On each side of a mobile robot a coil spring presses the drive wheel on the floor. An M12 screw sets the spring's preload, and this part holds that screw on the frame.

What it has to do:
- Stand on a vertical plate of the robot's steel frame. The screw's axis runs parallel to the plate, 20 mm from its face.
- Take the spring's thrust along the screw, 855 N at most.
- Let the screw be turned to set the spring, then locked with a standard nut.
- Stay within the plate's height, which ends 25 mm above the screw's axis. A shelf lies 27 mm below the axis.
- Work indoors, dry.
- 1,000 a year.

This is a short cantilever with a thread in it, so a laser-cut block of 12 mm S235 does the job and welds readily to the frame. It stands 36 mm out and is 40 mm high, which leaves 5 mm to the plate's upper edge and 7 mm to the shelf for the weld.

The tapped M12 hole is 20 mm from the welded edge. At the root, 855 N × 20 mm = 17 N m bends a section of 40 x 12 mm, whose modulus is 960 mm³. That gives 18 MPa, so strength doesn't set the thickness. The thread does: 12 mm is one screw diameter, and the screw can be turned under load without a welded nut.

The two free corners are rounded to 12 mm. The flat face round the hole seats the locknut.

The model, in build123d:

```python
"""Spring lug. Its edge at x = 0 is welded to the rail."""

from build123d import *

RAIL_X = 202
RAIL_T = 8
ROCKER_X = 224
ROCKER_T = 12
ROCKER_MID = ROCKER_X + ROCKER_T / 2
LUG_T = 12
LUG_SIZE = (36, 40)
ADJUSTER = (12, 90)
TOPSIDE = (Align.CENTER, Align.CENTER, Align.MAX)


def outline(corners, plane=Plane.XY):
    """A closed sketch through corners (u, v) or (u, v, radius)."""
    with BuildSketch(plane) as sketch:
        Polygon(*[c[:2] for c in corners], align=None)
        for u, v, radius in (c for c in corners if len(c) == 3):
            fillet(sketch.vertices().sort_by_distance((u, v, 0))[0], radius)
    return sketch.sketch


def discs(plane, spots, diameter):
    with BuildSketch(plane) as sketch:
        with Locations(*spots):
            Circle(diameter / 2)
    return sketch.sketch


def level(z):
    return Plane.XY.offset(z)


def cut(sketch, depth):
    extrude(sketch, amount=-depth, mode=Mode.SUBTRACT)


def holes(plane, spots, diameter, depth, edge=0):
    """Holes down from plane; edge chamfers or countersinks their mouths."""
    cut(discs(plane, spots, diameter), depth)
    if edge:
        with Locations(*[plane.location * Pos(*s) for s in spots]):
            Cone(diameter / 2, diameter / 2 + edge, edge, align=TOPSIDE, mode=Mode.SUBTRACT)


LUG_TAP = [(ROCKER_MID - RAIL_X - RAIL_T, 0)]

reach, high = LUG_SIZE
with BuildPart() as part:
    extrude(outline([(0, -high / 2), (reach, -high / 2, 12), (reach, high / 2, 12), (0, high / 2)]), amount=LUG_T)
    holes(level(LUG_T), LUG_TAP, ADJUSTER[0], LUG_T)

result = part.part
```
